Right half of the cradle that a golf bag leans on. It turns 202° about the handle's hinge.

From the hinge's axis, folded: aft, up, and outward from the middle plane.

- Bearing: sleeve 38.1 to 57.6 out, widening from 32.4 to 32.8 mm across; the inner ring ends at 39.3.
- Inner ring: two 2.9 mm screws, 22.3 mm radius, at 120° and 350° from aft toward up.
- Lock bolt: 5 mm plate, its side edge 38.8 out, sliding 6.5 mm away from the hinge's axis at 35° from aft toward up; its far edge is at 59 mm. A spring behind it, 28 out, needs a seat at 74.5.
- Cover screws: 12 aft, 36 up, 43.4 out; 90, 44, 20.
- Bag wing: 5 mm bolt, 176 aft, 8 up, 71 out, its top leaning 32° to the hinge. The wing's ears are 39.7 mm apart, with a wave washer inside each; it swings 85.5° between stops on this part.
- Latch follower, 19.8° below aft, from 50.5 out: pushed from 27.2 to 21.2 mm radius between 70° and 133° of the turn, free at both ends; 72 N.
- A handle 42 mm wide passes inside.
- Bag: up to 155 N outward at the wing.
- 20,000 a year.

So many features at odd angles call for a moulding, and the steady push of the bag for glass-filled nylon, PA6-GF30.

A ring turns on the sleeve, with 0.5 mm more bore than the sleeve is wide; both widen outward alike. From it a ribbed arm with a 3 mm skin swings outward to the wing's hinge. The bag's 155 N x 0.176 m = 27 N m try to bend it open. A closed loop of ribs on the inside therefore runs from the ring, past the bolt's guide and a cover lug, to 128 mm aft, and a single tapering rib from there to the wing's hinge. They keep outside the handle's path. Creep under a bag left on for weeks is still to be tested.

The cam is moulded inside the ring. It dwells at 21.2 mm radius for 66° and has a long ramp on either side, so the follower is never jerked.

Two rails guide the bolt with 0.2 to 0.3 mm on each face, and a stop ends its travel. The tool opens along the hinge. The cross holes are drilled in a jig.

The part in build123d (millimetres):

```python
"""Right cradle cheek."""

import math
from build123d import *

RIB_WALL = 3
DRAFT, LEAST_DRAFT = 0.7, 0.55
MAST_RISE = 12.8
CRADLE_OPEN = 202
WING_X = 71
WING_HINGE = (176, 8)
WING_TILT = 32
PILOT = {2.9: 2.3, 3.5: 2.8, 4.2: 3.4}
CLEAR = {2.9: 3.2, 3: 3.4, 3.5: 3.9, 4: 4.5, 4.2: 4.6, 5: 5.5, 6: 6.6}
HINGE_HOLE = 5.3
LATCH_TRAVEL = 6
BARREL_R = 30
RING_SEAMS = (22, 39.3, 57.3)
DISC_NOTCH_R = 19.5
SLEEVE_D = 32.4
BOLT_ANGLE = 35
BOLT_T = 5
BOLT_TRAVEL = 6.5
BOLT_SPRING_SEAT = 74.5
BOLT_HALF = [(22.4, 48, 3), (22.4, DISC_NOTCH_R), (32.1, DISC_NOTCH_R), (32.1, 36, 1), (38.8, 36, 1), (38.8, 59, 1)]
SLIDER_TURN = -7
SLIDER_NOSE = (23, 27.2)
SLIDER_REACH = (50.5, 52.2)
CAM_DWELL, CAM_HOLLOW, CAM_RAMP_R, CAM_RAMP = 33, 62, 37.2, 45  # half the angles of dwell and hollow; the ramps' radius and angle
CHEEK_TOP = [(-14, 24), (20, 42.8, 40), (50, 47.9, 60), (98, 46.4, 20), (130, 24, 25)]
CHEEK_END = [(-13, 22), (-13, 18), (-2, 18), (-2, -18), (-13, -18), (-13, -21.5)]  # about the wing's hinge
CHEEK_BOTTOM = [(150, -17, 20), (99, -5, 30), (44, 10, 30), (22, 4)]
CHEEK_INSIDE = [(39.6, -40), (39.6, 116, 40), (63, 172, 20), (66, 195)]
CHEEK_OUTSIDE = [(84, 195), (84, 152, 15), (72, 126, 25), (46, 92, 20), (46, -40)]
CHEEK_PANELS = [[(0, 28.5), (20.5, 39.8, 30), (50, 45, 50), (92, 43.7, 1), (94, -0.5, 1), (44.5, 13, 30), (20, 8)], [(97, 42.5, 1), (129, 21.3, 25), (150, 17, 2), (169, -13.3, 2), (150, -14, 20), (99, -2, 1)]]
CHEEK_WINDOW = [(108, -2, 1), (121, 9, 6), (141, 0, 1), (122, -6, 10)]
CHEEK_RIB = [(99.2, -3.7), (102.4, -4.6), (121, 11.8, 1), (119.3, 13.7, 1)]
CHEEK_TRUSS = [(29, 10), (166, 10), (166, 13.5), (128, 13.5), (127, 21.3, 2), (94, 34), (60, 38.3), (27, 15)]  # ribs on the inside, against the bag's spreading
TRUSS_BAY = [(61.5, 34.7, 1), (93.5, 30.4, 1), (124, 18.8, 1), (124.6, 13.5, 1), (30.8, 13.5, 0.8)]
TRUSS_PLAN = [(70, 26), (30, 26), (22.5, 45), (22.5, 120), (61, 168), (70, 168)]
COVER_SCREWS, TAB_EYE = [(43.4, 12, 36), (20, 90, 44)], (88, -31, 8)
WING_EAR = 19.5


def turn(point, angle):
    c, s = math.cos(math.radians(angle)), math.sin(math.radians(angle))
    return (point[0] * c - point[1] * s, point[0] * s + point[1] * c, *point[2:])


def moved(points, du=0, dv=0):
    return [(p[0] + du, p[1] + dv, *p[2:]) for p in points]


def oblong(u0, u1, v0, v1, r=0):
    return [(u0, v0, r), (u1, v0, r), (u1, v1, r), (u0, v1, r)]


def place(axis, u, v, h):
    return Vector(*{"x": (h, u, v), "y": (u, h, v), "z": (u, v, h)}[axis])


def path(points, inset=0):
    """The straights (two points) and arcs (three, and the centre) of an outline, moved inward by inset."""
    tips, n = [Vector(p[0], p[1]) for p in points], len(points)
    hand = math.copysign(1, sum(tips[k - 1].cross(tips[k]).Z for k in range(n)))
    ways = [(tips[(k + 1) % n] - tips[k]).normalized() for k in range(n)]
    bends = [math.atan2(ways[k - 1].cross(ways[k]).Z, ways[k - 1].dot(ways[k])) for k in range(n)]
    radii = [p[2] if len(p) > 2 else 0 for p in points]
    legs = [r * math.tan(abs(b) / 2) for r, b in zip(radii, bends)]
    room = [min(1, 0.98 * (tips[(k + 1) % n] - tips[k]).length / max(legs[k] + legs[(k + 1) % n], 1e-9)) for k in range(n)]
    knees = []
    for k in range(n):
        a, b = (Vector(-w.Y, w.X) for w in (ways[k - 1], ways[k]))
        tip, side = tips[k] + (a + b) * (hand * inset / (1 + a.dot(b))), math.copysign(1, bends[k])
        if not radii[k] or abs(bends[k]) < 1e-3:
            knees.append((tip,))
            continue
        r = max(radii[k] * min(room[k - 1], room[k]) - inset * side * hand, 0.3)
        leg = r * math.tan(abs(bends[k]) / 2)
        centre = tip - ways[k - 1] * leg + a * (side * r)
        knees.append((tip - ways[k - 1] * leg, centre + (tip - centre).normalized() * r, centre, tip + ways[k] * leg))
    parts = []
    for k, knee in enumerate(knees):
        if len(knee) > 1:
            parts.append((knee[0], knee[1], knee[3], knee[2]))
        parts.append((knee[-1], knees[(k + 1) % n][0]))
    return parts


def edge_of(part):
    return Edge.make_line(*part) if len(part) == 2 else Edge.make_three_point_arc(*part[:3])


def sketch(points, axis="z", h=0, inset=0):
    return Face(Wire([edge_of([place(axis, p.X, p.Y, h) for p in part]) for part in path(points, inset)]))


def slab(axis, points, h0, h1, inset=0):
    """An outline, extruded square."""
    return Solid.extrude(sketch(points, axis, h0, inset), place(axis, 0, 0, h1 - h0))


def lofted(axis, *sections):
    """A ruled loft through sections (height, outline, inset); planes and cones stay true planes and cones."""
    rings = [[[place(axis, p.X, p.Y, h) for p in part] for part in path(points, inset)] for h, points, inset in sections]
    faces = [Face(Wire([edge_of(part) for part in ring])) for ring in (rings[0], rings[-1])]
    along = place(axis, 0, 0, 1)
    for a, b in (pair for low, high in zip(rings, rings[1:]) for pair in zip(low, high)):
        if len(a) == 2 and abs((a[1] - a[0]).cross(b[0] - a[0]).normalized().dot(b[1] - a[0])) < 1e-7:
            faces.append(Face(Wire.make_polygon([a[0], a[1], b[1], b[0]])))
        elif len(a) == 4 and (b[3] - a[3]).cross(along).length < 1e-7 and (a[0] - a[3]).get_angle(b[0] - b[3]) + (a[2] - a[3]).get_angle(b[2] - b[3]) < 1e-5:
            spin = (a[0] - a[3]).cross(a[1] - a[3])
            faces.append(Face.revolve(Edge.make_line(a[0], b[0]), 2 * (a[0] - a[3]).get_angle(a[1] - a[3]), Axis(a[3], spin)))
        else:
            faces.append(Face.make_surface_from_curves(edge_of(a), edge_of(b)))
    return Solid(Shell(faces))


def lean(depth, draft=DRAFT):
    return abs(depth) * math.tan(math.radians(draft))


def drafted(axis, points, wide, *ends, inset=0, draft=DRAFT):
    """An outline that lies at the height wide and narrows by its draft toward one end or two."""
    return lofted(axis, *((h, points, inset + lean(h - wide, draft)) for h in sorted((wide, *ends))))


def spun(profile, axis="z", at=(0, 0)):
    """A profile (radius, height), revolved."""
    section = Face(Wire([edge_of([place(axis, at[0] + p.X, at[1], p.Y) for p in part]) for part in path(profile)]))
    return Solid.revolve(section, 360, Axis(place(axis, *at, 0), place(axis, 0, 0, 1)))


def rod(axis, at, h0, h1, d):
    return Solid.make_cylinder(d / 2, abs(h1 - h0), Plane(place(axis, *at[:2], min(h0, h1)), z_dir=place(axis, 0, 0, 1)))


def cone(axis, at, root, tip, d, draft=DRAFT):
    """A boss or cored hole of diameter d at its tip, wider by its draft toward the root."""
    return spun([(0, root), (d / 2 + lean(tip - root, draft), root), (d / 2, tip), (0, tip)], axis, at[:2])


def cut(*solids):
    add(list(solids), mode=Mode.SUBTRACT)


def plain(*solids, less=()):
    """A piece of few features: what stands, less what is taken away."""
    with BuildPart() as piece:
        add(list(solids))
        if less:
            cut(*less)
    return piece.part


BOLT = Rot(BOLT_ANGLE, 0, 0)
YOKE = Pos(0, *WING_HINGE) * Rot(WING_TILT, 0, 0)
RING_SCREWS, RING_SEAT = [turn((22.3, 0), a) for a in (120, 350)], RING_SEAMS[1] + 3


def latch_cam():
    """Inside the right cheek's ring: it draws the mast's latch while the cradle is between its two ends"""
    def section(x, wall=0):
        r = SLIDER_NOSE[1] - LATCH_TRAVEL + lean(x - RING_SEAT, LEAST_DRAFT) - lean(SLIDER_REACH[0] - RING_SEAT, LEAST_DRAFT)
        at = lambda u, angle: Vector(x, *turn(u, middle + angle))
        ramp = lambda s, part: at(moved([turn((CAM_RAMP_R + wall, 0), s * part * CAM_RAMP)], r - CAM_RAMP_R)[0], s * CAM_DWELL)
        arcs = [*([ramp(s, part) for part in (0, 0.5, 1)] for s in (1, -1)), [ramp(1, 0), at((r + wall, 0), 0), ramp(-1, 0)], [ramp(1, 1), at((BARREL_R - 1.5 + wall, 0), 0), ramp(-1, 1)]]
        return Wire([Edge.make_three_point_arc(*arc) for arc in (arcs[0][::-1], arcs[2], arcs[1], arcs[3][::-1])])

    middle, end = SLIDER_TURN - MAST_RISE - CRADLE_OPEN / 2, RING_SEAMS[2]
    within = Solid.revolve(sketch([(RING_SEAT, 20), (RING_SEAT, BARREL_R - 2.9), (end, BARREL_R - 2.7), (end, 20)]), 2 * CAM_HOLLOW, Axis.X).rotate(Axis.X, middle - CAM_HOLLOW)
    hollow = Solid.make_loft([section(RING_SEAT - 1, 2.8), section(end + 1, 2.4)], ruled=True) & within
    return Solid.make_loft([section(RING_SEAT - 0.5), section(end - 0.2)], ruled=True) - hollow


def cheek_truss():
    """A loop of ribs from the ring, along the bolt's guide and through the cover's lug, and a single rib from its end to the wing's hinge"""
    ribs = drafted("x", CHEEK_TRUSS, 66, 20, draft=LEAST_DRAFT) - drafted("x", TRUSS_BAY, 19, 67, inset=-0.45, draft=LEAST_DRAFT)
    return ribs & slab("z", TRUSS_PLAN, -60, 80) & slab("z", [*moved(CHEEK_INSIDE, 1.5), (0, 195), (0, -40)], -60, 80)


def cheek_moulding(with_cam=False):
    """One side of the upper cradle: ring, flange with the bolt's guide, and the arm that carries a wing."""
    inner, end = RING_SEAMS[1] + 0.3, RING_SEAMS[2]
    outline = [*CHEEK_TOP, *moved([turn(p, WING_TILT) for p in CHEEK_END], *WING_HINGE), *CHEEK_BOTTOM]
    guide = lambda s0, s1, n0, n1, x: BOLT * drafted("x", oblong(s0, s1, n0, n1), inner + 1, x)
    eye = moved([(8.5, -4), (8.3, 8.3, 8), (-5, 8.5, 4), (-12.5, 5.5, 0.5), (-12, 2), (-7, -4)], WING_X)
    (x1, y1, z1), (x2, y2, z2) = COVER_SCREWS
    with BuildPart() as cheek:
        add(drafted("x", outline, inner, 86) & slab("z", [*CHEEK_INSIDE, *CHEEK_OUTSIDE], -60, 80))
        hollow = slab("z", [*moved(CHEEK_INSIDE, RIB_WALL), (120, 195), (120, -40)], -60, 80)
        cut(*(drafted("x", panel, 86, inner, inset=-0.5) & hollow for panel in CHEEK_PANELS), drafted("x", CHEEK_WINDOW, 86, inner - 1))
        add(drafted("x", CHEEK_RIB, inner, 48.5) & slab("z", [*moved(CHEEK_INSIDE, 1.5), (120, 195), (120, -40)], -60, 80))
        add([cone("x", (0, 0), inner, end, 2 * BARREL_R - 0.4), YOKE * (slab("z", eye, -30, 30) & drafted("x", oblong(-20, 20, 0.2 - WING_EAR, WING_EAR - 0.2), 58, 81, draft=LEAST_DRAFT))])
        add((YOKE * drafted("x", oblong(-6, 1.5, -17.7, 17.7), 55, 72)) & slab("z", [*CHEEK_INSIDE, *moved(CHEEK_INSIDE[::-1], RIB_WALL)], -60, 80))
        add((YOKE * (drafted("x", oblong(-60, -15, -6.5, -2), 45, 99) & slab("z", [(46, -44.6), (97, -42, 10), (97, -21, 10), (46, -17.7)], -20, 0))) & slab("z", [*moved(CHEEK_INSIDE, 1.5), (120, 195), (120, -40)], -60, 80))
        cut(spun([(19.2, RING_SEAT), (BARREL_R - 2.8, RING_SEAT), (BARREL_R - 2.6, end), (19, end)], "x"), cone("x", (0, 0), end, inner, SLEEVE_D + 0.55, LEAST_DRAFT))
        if with_cam:
            cut(rod("x", (0, 0), SLIDER_REACH[0] - 0.5, end, 40))
            add(latch_cam())
        gap, stop = BOLT_T / 2 + 0.2, BOLT_HALF[-1][1] + BOLT_TRAVEL
        add([guide(31.5, stop + 1, gap, gap + 4.8, 33), guide(31.5, stop + 1, -gap - 4.8, -gap, 33), guide(stop, stop + 3.5, -gap - 4.8, gap + 2, 33)])
        add([guide(BOLT_SPRING_SEAT, BOLT_SPRING_SEAT + 3, -5, 2, 23), guide(62, BOLT_SPRING_SEAT - 2.5, gap, gap + 2, 24), guide(62, BOLT_SPRING_SEAT + 1, -gap - 2.2, -gap, 24)])  # seat and fins of the bolt's spring
        add([drafted("x", oblong(y1 - 3.1, y1 + 3.1, z1 - 11, z1 + 1), inner, x1 + 3.6), drafted("x", oblong(y2 - 3, y2 + 3, z2 - 12, z2), inner + 1, x2 - 4)])
        add(cheek_truss())
        cut(drafted("x", oblong(y1 - 5.5, y1 + 5.5, z1 - 0.05, 60), x1 + 5, inner - 0.1))
        cut(*(rod("x", p, inner, inner + 5, CLEAR[2.9]) for p in RING_SCREWS))
        knuckle = slab("z", moved([(-4, -3.1), (-8.5, 3), (-8.5, 13), (30, 13), (30, -3.1)], WING_X), -30, 30)
        for z0, z1 in ((-16, -7.3), (-4.3, 4.3), (7.3, 16)):
            cut(YOKE * drafted("x", oblong(-14.4, -1, z0, z1), 86, 50) & hollow, YOKE * (drafted("x", oblong(-3, 12, z0, z1), 86, 50) & knuckle))
    return cheek.part


def make_cradle_cheek(with_cam=False):
    crossings = [YOKE * rod("z", (WING_X, 0), -30, 30, HINGE_HOLE), YOKE * rod("z", TAB_EYE, -9, 0, TAB_EYE[2])]
    return plain(cheek_moulding(with_cam), less=[*crossings, *(rod("z", p, p[2] - 9, p[2] + 1, PILOT[2.9]) for p in COVER_SCREWS)])


result = mirror(make_cradle_cheek(True), Plane.YZ)
```
